Children slide this gear by hand along a cross-shaped shaft, 7.75 mm over arms 2.0 mm thick, until it meshes with a 40-tooth gear of module 1 and 20° pressure angle whose axis is 30 mm away. It passes on 7 mN m at up to 300 rpm, dry, and must stay where it is put. A second one on the car's rear axle serves only as a stop against a bearing block with an 8.0 mm bore, which makes 60,000 a year; the centre distance may be off by a few tenths, since both shafts run with play.

At module 1, 30 mm between centres leaves 60 - 40 = 20 teeth. The tooth force is 7/10 = 0.7 N, so 2.3 mm of full-height tooth is plenty, and 0.2 mm of backlash in the pair allows for the play. Acetal runs dry without trouble and gives the socket its spring.

Getting into mesh matters more than strength. The teeth are chamfered 0.7 mm at the back, and at the front they curve over a bevelled face, so the gear finds its mate from either side. The whole gear is 7.5 mm wide, with a recess in the front that leaves a 4.6 mm hub.

Four lands in the socket, 1.9 mm apart, pinch two of the shaft's arms and hold the gear in place. The flat back is far wider than the 8.0 mm bore, so it works as a stop. It is injection moulded and gated on the back; the chamfer at the mouth leads the shaft in.

The part in CadQuery (millimetres):

```python
"""Red gear."""

from math import acos, cos, pi, radians, sin, sqrt, tan
import cadquery as cq

DRAFT = 0.5
CROSS_ARM = 2
CROSS_CORE = 3.4
SOCKET_D, SOCKET_WALL = 11.2, 0.9
SOCKET_SLOT, SOCKET_CORE = CROSS_ARM + 0.1, CROSS_CORE + 0.2
SOCKET_LEAD = 0.6                                   # chamfer all round the mouth that a shaft enters
SOCKET_GRIP, SOCKET_LAND_R = 0.1, 2.9               # four lands pinch two arms and bend the socket's walls; 20 to 25 N to slide
LAND_W, LAND_FOOT, LAND_RAMP = 1, 0.15, 0.5         # a land's flat top, its depth in the wall, its run-out
PRESSURE_ANGLE, DEDENDUM = 20, 1.25
KIT_MODULE = 1
RED_TEETH = 20
KIT_BACKLASH = 0.2
KIT_GEAR_W, KIT_SPUR_W, KIT_HUB_W = 7.5, 3, 4.6
TIP_CHAMFER = 0.7                                   # at the back of each tooth
BEVEL_HEIGHTS = (4.8, 6.4, KIT_GEAR_W)
RED_BEVEL = [(8.5, 10.2), (7.7, 9), (6.5, 7.3)]     # root and tip radius at those heights
RED_RECESS_R = 5.8


def cross_section(span, arm, core):
    """Corners of the kit's cross, with its inner corners filled."""
    end, side = span / 2, arm / 2
    fill = core / sqrt(2) - side
    inner = [(fill, side), (side, fill)] if fill > side else [(side, side)]
    points = []
    quarter = [(end, side), *inner, (side, end)]
    for _ in range(4):
        points += quarter
        quarter = [(-y, x) for x, y in quarter]
    return points


def socket(height):
    """Cross socket between four springy corner walls, with a window behind each."""
    core = cq.Workplane("XY").circle(SOCKET_D / 2).extrude(height)
    walls = (
        cq.Workplane("XY")
        .polyline(cross_section(2 * SOCKET_D, SOCKET_SLOT + 2 * SOCKET_WALL, SOCKET_CORE + 2 * SOCKET_WALL))
        .close()
        .extrude(height)
    )
    slots = (
        cq.Workplane("XY")
        .polyline(cross_section(2 * SOCKET_D, SOCKET_SLOT, SOCKET_CORE))
        .close()
        .extrude(height)
        .intersect(core)
    )
    return core.cut(walls).union(slots)


def socket_lands(start, end):
    """Four flat lands that pinch two arms of a cross shaft; they ramp out of the wall at both ends."""
    face = (CROSS_ARM - SOCKET_GRIP) / 2
    land = (
        cq.Workplane("XZ")
        .polyline([(face, start + LAND_RAMP), (face + LAND_FOOT, start), (face + 2 * LAND_FOOT, start),
                   (face + 2 * LAND_FOOT, end), (face + LAND_FOOT, end), (face, end - LAND_RAMP)])
        .close()
        .extrude(LAND_W / 2, both=True)
    )
    return [land.rotate((0, 0, 0), (0, 0, 1), turn).translate((0, s * SOCKET_LAND_R, 0))
            for s in (-1, 1) for turn in (0, 180)]


def socket_lead():
    """Chamfer along all four slots of a socket at its mouth: it centres a cross shaft and turns it into line."""
    span = SOCKET_D - 2 * SOCKET_LEAD
    return (
        cq.Workplane("XY")
        .polyline(cross_section(span, SOCKET_SLOT + 2 * SOCKET_LEAD, SOCKET_CORE + 2 * SOCKET_LEAD))
        .close()
        .workplane(offset=1.5 * SOCKET_LEAD)
        .polyline(cross_section(span, SOCKET_SLOT - SOCKET_LEAD, SOCKET_CORE - SOCKET_LEAD))
        .close()
        .loft(ruled=True)
    )


def gear_section(z, module, teeth, backlash, addendum=1):
    """Outline of an involute gear with a tooth on +x; backlash is that of the pair, addendum is in modules."""
    angle, pitch = radians(PRESSURE_ANGLE), module * teeth / 2
    base, tip, root = pitch * cos(angle), pitch + module * addendum, pitch - module * DEDENDUM
    thick = module * pi / 2 - backlash / 2

    def flank(r):
        roll = acos(min(base / r, 1))
        return thick / 2 / pitch + tan(angle) - angle - tan(roll) + roll

    def at(r, a):
        return r * cos(a), r * sin(a)

    step, middle = 2 * pi / teeth, (base + tip) / 2
    outline = cq.Workplane("XY", origin=(0, 0, z)).moveTo(*at(root, -flank(base)))
    for k in range(teeth):
        a = k * step
        if k:
            outline = outline.lineTo(*at(root, a - flank(base)))
        # A flank is one arc
        outline = (
            outline.lineTo(*at(base, a - flank(base)))
            .threePointArc(at(middle, a - flank(middle)), at(tip, a - flank(tip)))
            .lineTo(*at(tip, a + flank(tip)))
            .threePointArc(at(middle, a + flank(middle)), at(base, a + flank(base)))
            .lineTo(*at(root, a + flank(base)))
        )
    return outline.close().val()


teeth = RED_TEETH
bevel = RED_BEVEL
recess_r = RED_RECESS_R

pitch = KIT_MODULE * teeth / 2
rings = [
    gear_section(0, KIT_MODULE, teeth, KIT_BACKLASH + TIP_CHAMFER / 2, addendum=1 - TIP_CHAMFER / KIT_MODULE),
    gear_section(TIP_CHAMFER, KIT_MODULE, teeth, KIT_BACKLASH),
    gear_section(KIT_SPUR_W, KIT_MODULE, teeth, KIT_BACKLASH),
]
for z, (root, tip) in zip(BEVEL_HEIGHTS, bevel):
    shrink = root / (pitch - DEDENDUM * KIT_MODULE)
    rings.append(gear_section(z, KIT_MODULE * shrink, teeth, KIT_BACKLASH * shrink, addendum=(tip / shrink - pitch) / KIT_MODULE))

recess_depth = KIT_GEAR_W - KIT_HUB_W
recess = cq.Solid.makeCone(recess_r - recess_depth * tan(radians(2 * DRAFT)), recess_r, recess_depth, cq.Vector(0, 0, KIT_HUB_W))

gear = (
    cq.Workplane(obj=cq.Solid.makeLoft(rings, True))
    .cut(cq.Workplane(obj=recess))
    .cut(socket(KIT_GEAR_W))
    .cut(socket_lead())
)
for land in socket_lands(SOCKET_LEAD, KIT_HUB_W):
    gear = gear.union(land)

result = gear
```
